- Holds a stacker's lift mast back against the truck's front wall.
- Datum: centre plane (x) and floor (z).
- Mast brackets: two upright plates with inner faces at x = ±378, whose rear edges end at z = 770. They bring in the load.
- Front wall: flat, its top edge at z = 730, with M14 threads at x = ±110 and ±290, z = 705. The screws go in from the mast's side.
- A clear guard pane lies in the plane of the wall's front face, from z = 735 upward. Its two lower M6 screws sit at x = ±270, z = 752.
- Load: the lifted pallet tips the mast forward with up to 23 kN at this height, half at each end, again with every lift.
- Welding pulls the mast's width and holes slightly out of place.
- 200 a year.

The part spans the two brackets and takes the pull to the wall's screws. Each end brings 11.5 kN, 88 mm outside the nearest screw, so the plate bends with 1.0 kN·m there.

Through the hole, a section 90 high and 20 thick has (90 - 15.5) x 20² / 6 = 4,970 mm³, which gives 204 MPa. At 15 mm it would be 362 MPa, beyond the yield of S355. So it is 20 mm S355, laser-cut and welded between the brackets.

That covers a single pull, but this one returns with every lift. A plate with holes bears a range of about 90 MPa two million times, so 204 MPa is good for 2,000,000 x (90 / 204)³ = 170,000 full lifts. At 150 a day, 250 days a year, that is under five years, and a crack at an outer hole lets the mast tip. So the tie is 180 high, from z = 590, with a second row of four M14 screws at z = 615. Through two holes it has (180 - 31) x 20² / 6 = 9,930 mm³, which gives 102 MPa and about 1.4 million full lifts, or over 35 years. At 15 mm thick it would be 181 MPa, and under seven years.

The wall's designer is asked for four more M14 threads, at x = ±110 and ±290, z = 615.

The height of 180 does two jobs. The lower 140 mm lap the wall and take the eight M14 screws; the upper 40 mm stand above it and back the pane, with two tapped M6 holes. No separate brackets are needed there.

The M14 holes are 15.5 wide, which leaves room for weld distortion.

The model, in build123d:

```python
"""Middle tie."""

import math
from build123d import *

LEG_H = 60
LEG_Z = 52
DECK_Z = LEG_Z + LEG_H / 2
OUTER_X = 378
FOOT_T = 20
MAST_Z = DECK_Z + FOOT_T
BRACKET_TOP = 770
TIE_T, TIE_H = 20, 180
TIE_Z = (MAST_Z, BRACKET_TOP - TIE_H)
TIE_HOLES = [(x, h) for h in (25, 115) for x in (-290, -110, 110, 290)]  # two rows, so that the whole height takes the pull
GLASS_HOLES = [(x, z) for x in (-270, 270) for z in (752, 1730)]
CUT = Mode.SUBTRACT


def front(y=0):
    """Sketch in x, z; extrudes toward the forks."""
    return Plane.XZ.offset(-y)


def corner(a, b, c, r):
    """Start, middle, end and centre of the arc that rounds the corner b."""
    p, q = (a - b).normalized(), (c - b).normalized()
    half, inward = math.acos(p.dot(q)) / 2, (p + q).normalized()
    centre = b + inward * (r / math.sin(half))
    return b + p * (r / math.tan(half)), centre - inward * r, b + q * (r / math.tan(half)), centre


def outline(*points, mode=Mode.ADD):
    """A closed outline; a third number rounds that corner."""
    spots = [Vector(p[0], p[1]) for p in points]
    turns = [corner(spots[k - 1], spots[k], spots[(k + 1) % len(spots)], p[2])[:3] if p[2:] else (spots[k],) for k, p in enumerate(points)]
    edges = []
    for here, ahead in zip(turns, turns[1:] + turns[:1]):
        if len(here) == 3:
            edges.append(Edge.make_three_point_arc(*here))
        if (ahead[0] - here[-1]).length > 1e-6:
            edges.append(Edge.make_line(here[-1], ahead[0]))
    add(Face(Wire(edges)), mode=mode)


def panel(u, v, r=0, mode=Mode.ADD):
    """A rectangle between two pairs of limits, with corners of radius r."""
    outline(*[(u[i], v[k], r)[:3 if r else 2] for i, k in ((0, 0), (1, 0), (1, 1), (0, 1))], mode=mode)


def holes(d, points):
    with Locations(*points):
        Circle(d / 2, mode=CUT)


def mast_tie(z, height, *drilled):
    with BuildPart() as tie:
        with BuildSketch(front()):
            panel((-OUTER_X, OUTER_X), (z, z + height))
            for d, points in drilled:
                holes(d, points)
        extrude(amount=TIE_T)
    return tie.part


result = mast_tie(TIE_Z[1], TIE_H, (15.5, [(x, TIE_Z[1] + h) for x, h in TIE_HOLES]), (6, GLASS_HOLES[0::2]))
```
